Copper contact jaws that plug onto a bus bar lose some of their spring after years of warm running, so a separate clip has to keep their two arms pressed on the blade. Distances run from the jaw's flat back face toward the blade, and sideways from the blade's midplane. The arms are 8 mm high. Their outer faces bulge to 5.1 mm from the midplane at 2.2 mm, and close in to 2.75 mm at 8.6 mm; an inserted blade pushes each arm out by 0.2 mm. The housing pocket is 13.6 mm wide and 8.05 mm high, and leaves 0.6 mm behind the jaw's back. The clip carries no current by design. With two jaws in each of 300,000 breakers, 600,000 clips are needed a year.

Only 0.6 mm is free behind the jaw, so the clip is a strip spring wrapped round it. Hard spring steel of 0.46 mm fits that gap and holds its force at temperatures where copper relaxes. It is formed on a multi-slide, then phosphated.

The clip is 8 mm high, like the arms. Its flat back lies against the jaw's back. The corners have an inner radius of 1.9 mm and pass outside the jaw's bulge, so only the tips press. Overall it is 12.8 mm wide, inside the 13.6 mm pocket.

Before fitting, each tip stands about 0.15 mm inside the arm's outer face, so the clip grips the jaw even with no blade. The blade adds 0.2 mm. The back bends along with the arms, which keeps the spring soft. I estimate 7 N a side, to be tested.

CAD program (CadQuery, mm):

```python
"""Jaw clip.

The jaw's flat back face lies at Y = 40.79, and +Y runs toward the blade.
The blade's midplane is X = 0; the arms stand from Z = 95 to 103.
"""

from math import atan2, cos, degrees, radians, sin
import cadquery as cq

SLOT_Y = 42
MEDIUM = 1.21
CLIP_T = 0.46
JAW_Y = SLOT_Y - MEDIUM / 2
JAW_Z = 95
CLIP_H = 8
BEND_R = 1.9


def polar(origin, length, angle):
    return origin[0] + length * cos(radians(angle)), origin[1] + length * sin(radians(angle))


def bearing(start, end):
    return degrees(atan2(end[1] - start[1], end[0] - start[0]))


def both_sides(points):
    return points + [(-p[0], *p[1:]) for p in reversed(points)]


def bent(points, t):
    """The sharp-cornered section of a strip of thickness t along its middle line."""
    ways = [bearing(a, b) for a, b in zip(points, points[1:])]
    left, right = [], []
    for point, before, after in zip(points, ways[:1] + ways, ways + ways[-1:]):
        turn = (after - before + 180) % 360 - 180
        for edge, side in (left, 1), (right, -1):
            edge.append(polar(point, side * t / 2 / cos(radians(turn / 2)), before + turn / 2 + 90))
    return right + left[::-1]


clip = (
    cq.Workplane("XY", origin=(0, 0, JAW_Z))
    .polyline(bent(both_sides([(2.8, 49.5), (7.6, JAW_Y - (MEDIUM + CLIP_T) / 2)]), CLIP_T))
    .close()
    .extrude(CLIP_H)
)
# inside of the bends, then outside
clip = clip.edges("|Z").edges(">>Y[1]").fillet(BEND_R)
clip = clip.edges("|Z").edges("<Y").fillet(BEND_R + CLIP_T)

result = clip
```
